Three of these wheels run between the sun and the fixed ring of a 10:1 gearbox, so 9,000 are needed a year. The sun has 12 teeth (shift +0.55, left-handed) and the ring 108 (shift -1.049, tips at 74 mm, roots at 76.6), both of normal module 0.7, 20 degrees and 8 degrees helix, with the wheel's axis 21 mm from theirs, its neighbours' axes 36.4 mm away and 0.011 mm of play wanted in each mesh. The wheel turns at 690 rpm on needle rollers that span 14 to 20 mm diameter, between two hardened washers of 24 mm that stand 18 mm apart, and carries 1.33 kN in running, 3.17 kN in an emergency stop and a tilting moment of about 3 N m, or 7 N m in that stop.

The bore is the needles' outer raceway. That saves a bearing ring and leaves 5.5 mm of rim under the teeth, but raceway and flanks must both be hard. Hence 16MnCr5, turned from bar, hobbed and carburised.

There are 47 teeth. With 48, the 21 mm centre distance and the sun's shift would force this wheel to a shift of about -0.8; with 47 it is -0.335.

The tips are at 34.1 mm, which keeps neighbours 2.3 mm apart. The mesh play is taken off these teeth, 0.011 mm, so sun and ring keep their full thickness.

The bore is ground to 20.004 mm in a chuck that centres on the teeth, since runout would show as backlash. Both faces are ground flat, because they run on the washers; a width of 17.8 mm leaves 0.2 of end play. The needles have far less play than that, so they take the tilting moment. The flanks are honed last.

The part in build123d (millimetres):

```python
"""Planet. Its bore is the needles' outer raceway, and each flat face runs on a washer; in the middle of the face a gap lies on +x."""

import math
from build123d import *

BREAK = 0.3  # small chamfer
MODULE, PRESSURE_ANGLE, HELIX = 0.7, 20, 8  # normal section; the sun is left-handed, planets and ring right-handed
PLANET_TEETH = 47
PLANET_SHIFT = -0.335
PLANET_TIP_D = 34.1
BACKLASH = 0.011  # off the planets' teeth: 3 arcmin with the needles' play and the sun's end play
OVERHANG = 0.5  # the sun stands past each face of the planets
FACE_MODULE = MODULE / math.cos(math.radians(HELIX))
FACE_ALPHA = math.atan(math.tan(math.radians(PRESSURE_ANGLE)) / math.cos(math.radians(HELIX)))
AXIAL_PITCH = math.pi * MODULE / math.sin(math.radians(HELIX))
PLANET_LEAD = PLANET_TEETH * AXIAL_PITCH
NEEDLE_CAGE = (14, 20, 17)
NEEDLE_PLAY = 0.004
PLANET_W = 17.8
PLANET_BORE = NEEDLE_CAGE[1] + NEEDLE_PLAY
Z_MESH = 75.2
Z_PLANET = Z_MESH - PLANET_W / 2
Z_TEETH, Z_TEETH_TOP = Z_PLANET - OVERHANG, Z_PLANET + PLANET_W + OVERHANG


def chamfered(rows):
    """Corners (diameter, level[, chamfer]) as plain (diameter, level); a pair of chamfer lengths lies before and after its corner."""
    points = []
    for k, (d, z, *cut) in enumerate(rows):
        if not cut:
            points.append((d, z))
            continue
        lengths = cut[0] if isinstance(cut[0], tuple) else cut * 2
        for (d2, z2, *_), length in zip((rows[k - 1], rows[(k + 1) % len(rows)]), lengths):
            share = length / math.hypot((d2 - d) / 2, z2 - z)
            points.append((d + (d2 - d) * share, z + (z2 - z) * share))
    return points


def half_section(rows, base=0):
    """The sketch of a turned piece, whose own origin lies at the level base."""
    with BuildSketch(Plane.XZ) as section:
        with BuildLine():
            Polyline([(d / 2, z - base) for d, z in chamfered(rows)], close=True)
        make_face()
    return section.sketch


def polar(r, degrees):
    return r * math.cos(math.radians(degrees)), r * math.sin(math.radians(degrees))


def twist(lead, rise):
    """The degrees that a helix turns through over rise."""
    return 360 * rise / lead


def base_r(teeth):
    return FACE_MODULE * teeth / 2 * math.cos(FACE_ALPHA)


def roll(teeth, r):
    """The tangent of the pressure angle at the radius r."""
    return math.sqrt(max((r / base_r(teeth)) ** 2 - 1, 0))


def involute(teeth, shift, t, thinned=0.0):
    """The point of an outer tooth's flank at the roll t, as (radius, degrees from the tooth's middle)."""
    at_pitch = (math.pi / 2 + 2 * shift * math.tan(math.radians(PRESSURE_ANGLE)) - thinned / MODULE) / teeth
    return base_r(teeth) * math.hypot(1, t), math.degrees(at_pitch + math.tan(FACE_ALPHA) - FACE_ALPHA - t + math.atan(t))


def tooth_gap(side, root_r, mouth_r):
    """One gap about +x: two flanks, given from root to tip, a round root and an open mouth."""
    left, right = ([polar(r, way * angle) for r, angle in side] for way in (1, -1))
    with BuildSketch() as gap:
        with BuildLine():
            Spline(left)
            Spline(right)
            ThreePointArc(left[0], (root_r, 0), right[0])
            Polyline(left[-1], polar(mouth_r, side[-1][1]), polar(mouth_r, -side[-1][1]), right[-1])
        make_face()
    return gap.sketch


def wheel_gap(teeth, shift, thinned=0.0):
    """A gap of the sun or of a planet."""
    datum_r = FACE_MODULE * teeth / 2 + shift * MODULE
    first, last = roll(teeth, datum_r - MODULE), roll(teeth, datum_r + 1.05 * MODULE)
    flank = [involute(teeth, shift, first + (last - first) * k / 5, thinned) for k in range(6)]
    return tooth_gap([(r, 180 / teeth - angle) for r, angle in flank], datum_r - 1.25 * MODULE, datum_r + 2 * MODULE)


def helical_gap(section, lead, z_from, z_to, steps):
    """A gap lofted through section(level) along its helix; it lies on +x at its own origin, the middle of the face."""
    with BuildPart() as gap:
        for k in range(steps + 1):
            z = z_from + (z_to - z_from) * k / steps
            with BuildSketch(Plane.XY.offset(z - Z_MESH)):
                add(section(z), rotation=twist(lead, z - Z_MESH))
        loft()
    return gap.part


gap = helical_gap(lambda z: wheel_gap(PLANET_TEETH, PLANET_SHIFT, BACKLASH), PLANET_LEAD, Z_TEETH, Z_TEETH_TOP, 3)
with BuildPart() as planet:
    revolve(half_section([(PLANET_BORE, 0, BREAK), (PLANET_TIP_D, 0, BREAK), (PLANET_TIP_D, PLANET_W, BREAK), (PLANET_BORE, PLANET_W, BREAK)]), Axis.Z)
    with Locations((0, 0, PLANET_W / 2)), PolarLocations(0, PLANET_TEETH):
        add(gap, mode=Mode.SUBTRACT)

result = planet.part
```
